- A fixed ear on a lift mast, to which the head of a long hydraulic cylinder is bolted so that it can't sway.
- It stands on the flat top edge of a 25 mm side plate. That plate runs from 48 to 73 mm outboard of the cylinder's axis.
- The cylinder's own lug has its outer face 58 mm outboard; shims go between.
- Two M10 bolts, one above the other, sit 23 mm behind the axis, 36 and 68 mm above the plate's edge. They are put in from outside.
- Welded lengths vary: the bolts may end up 7 mm too high or low, and 2.5 mm too far forward or back.
- A guard strip begins 22 mm ahead of the axis.
- Side force at the bolts: 0.6 kN.
- Two per truck, 400 a year.

Strength is easy here; tolerance is the problem. The bracket is a 12 mm S355 plate, cut, tumbled and welded upright on the side plate's edge. Flush with the outer side, it spans 61 to 73 mm from the axis and leaves 3 mm for shims.

Both bolts share one upright slot, 60 mm long and 16 wide. With bolts 32 mm apart they can float (60 − 32 − 10) / 2 = 9 mm up or down, and 3 mm forward or back. But the slot's ends are round, and there the two don't add up: a bolt 7 mm too high and 2.5 mm too far forward lies √(1² + 2.5²) = 2.7 mm from the centre of the end's arc, where 3 mm are free. This worst case sets the length: in a 58 mm slot the bolt would lie √(2² + 2.5²) = 3.2 mm from that centre, 0.2 mm too far. Two separate slots would leave only a thin bridge between them.

The plate is 81 mm wide and 94 high. It ends 16 mm ahead of the axis, 6 short of the guard strip. More than 30 mm of plate remain on each side of the slot as a seat for broad washers.

At the weld, 0.6 kN acting 52 mm up gives 31 Nm on 1.9 cm³, or 16 MPa.

The part in CadQuery (millimetres):

```python
"""Ram bracket. It stands on the top edge of the side plate.

Drawn flat, in the truck's measures: x runs forward, with the cylinder's axis at x = 1040, and y runs up, with the plate's edge at y = 2920.
The thickness lies along z.
"""

import cadquery as cq

TIE_Z = (2395, 2845)
TIE_R = 75
RAM_BRACKET_T, RAM_BRACKET_Y, RAM_BRACKET_TOP, RAM_BOLT_Y, RAM_BOLT_Z = 12, (975, 1056), 3014, 1017, (2956, 2988)
RAM_SLOT = (60, 16)  # its round ends still clear a bolt that is 7 too high or low and 2.5 off along

(rear, front), foot = RAM_BRACKET_Y, TIE_Z[1] + TIE_R

slot = (
    cq.Workplane("XY")
    .center(RAM_BOLT_Y, sum(RAM_BOLT_Z) / 2)
    .slot2D(*RAM_SLOT, angle=90)
    .extrude(RAM_BRACKET_T)
)

result = (
    cq.Workplane("XY", origin=(rear, foot, 0))
    .box(front - rear, RAM_BRACKET_TOP - foot, RAM_BRACKET_T, centered=False)
    .edges("|Z and >Y")
    .fillet(8)
    .cut(slot)
)
```
